Needed: the pinion on a rotary table's servo motor, 1,200 a year. It drives a 56-tooth gear of module 1 and 20 degrees at 2:1, on an axis 42 mm away.

All lengths are from the motor's mounting face. The motor shaft is 14 mm across and 30 mm long, with a 5 mm wide key from 8.5 to 26.5 mm. The mating gear's teeth lie between 17 and 29 mm. The pinion is fixed to the shaft first, and the two then pass together through a 50 mm hole into a housing pocket 36 mm across that ends at 32 mm.

It carries 0.83 N m at 1,800 rpm, turns both ways with frequent stops, and runs in grease. It mustn't creep along the shaft. There is no gear grinder in the shop.

A 2:1 ratio sets 28 teeth, 30 mm over the tips, which clears the 36 mm pocket by 3 mm all round. The teeth are 13 mm wide, 0.5 mm more than the gear at each end, so small errors along the shaft don't shorten the contact.

Tooth force is about 60 N (0.83 N m at 14 mm). Wear from reversing matters more, so the pinion is 31CrMoV9, hobbed and then nitrided, which keeps the teeth true without grinding. The bore is honed to 14.02 mm and slides over the shaft; the key takes the torque.

A 24 mm hub reaches back to 6 mm from the motor's face. It is smaller than the 25.5 mm tooth root, so the hob runs out freely. An M4 set screw in the hub, a quarter turn from the keyway, stops the pinion from creeping.

The model, in CadQuery:

```python
"""Pinion, drawn about z, which runs towards the motor; the motor's mounting face lies at z = 102."""

from math import acos, cos, pi, radians, sin, tan
import cadquery as cq

GEAR_MODULE = 1
PINION_TEETH = 28
BACKLASH = 0.03
GEAR_X = 73
GEAR_W = 12
SHAFT_D = 14
SHAFT_KEY = 5
KEY_PROUD = 2.3
PINION_HUB_D, PINION_END = 24, 96


def tooth_spaces(module, teeth, first):
    """All that a 20 degree hob takes from a blank; first is the angle of a tooth's middle."""
    pitch_r = module * teeth / 2
    base_r, root_r, tip_r = pitch_r * cos(radians(20)), pitch_r - 1.25 * module, pitch_r + 1.1 * module

    def flank(r, side):
        roll = acos(min(base_r / r, 1))
        half = (pi * module / 2 + BACKLASH) / (2 * pitch_r) - tan(radians(20)) + radians(20) + tan(roll) - roll
        return r * cos(half), side * r * sin(half)

    space = (
        cq.Workplane("XY", origin=(0, 0, GEAR_X - 1))
        .moveTo(*flank(root_r, -1))
        .threePointArc(flank(pitch_r, -1), flank(tip_r, -1))
        .lineTo(*flank(tip_r, 1))
        .threePointArc(flank(pitch_r, 1), flank(root_r, 1))
        .close()
        .extrude(PINION_END - GEAR_X + 2)
        .val()
    )
    return (
        cq.Workplane("XY")
        .polarArray(0, first + 180 / teeth, 360, teeth)
        .eachpoint(lambda loc: space.moved(loc))
    )


# toothed rim, hub and bore
blank = (
    cq.Workplane("XY", origin=(0, 0, GEAR_X - 0.5))
    .circle(GEAR_MODULE * (PINION_TEETH + 2) / 2)
    .extrude(GEAR_W + 1)
    .edges("%CIRCLE")
    .chamfer(0.3)
    .faces(">Z")
    .workplane()
    .circle(PINION_HUB_D / 2)
    .extrude(PINION_END - GEAR_X - GEAR_W - 0.5)
    .faces(">Z")
    .edges()
    .chamfer(0.5)
    .faces(">Z")
    .workplane()
    .hole(SHAFT_D + 0.02)
)
blank = blank.faces("<Z").edges(cq.selectors.RadiusNthSelector(0)).chamfer(0.3)
blank = blank.faces(">Z").edges(cq.selectors.RadiusNthSelector(0)).chamfer(0.5)

keyway = (
    cq.Workplane("XY", origin=(0, 0, GEAR_X - 1))
    .box(SHAFT_D / 2 + KEY_PROUD, SHAFT_KEY, PINION_END - GEAR_X + 2, centered=(False, True, False))
)

# M4 set screw, through the hub's wall into the bore
set_screw = cq.Workplane("XZ", origin=(0, PINION_HUB_D / 2, PINION_END - 5)).circle(4 / 2).extrude(7)

result = blank.cut(tooth_spaces(GEAR_MODULE, PINION_TEETH, 0)).cut(keyway).cut(set_screw)
```
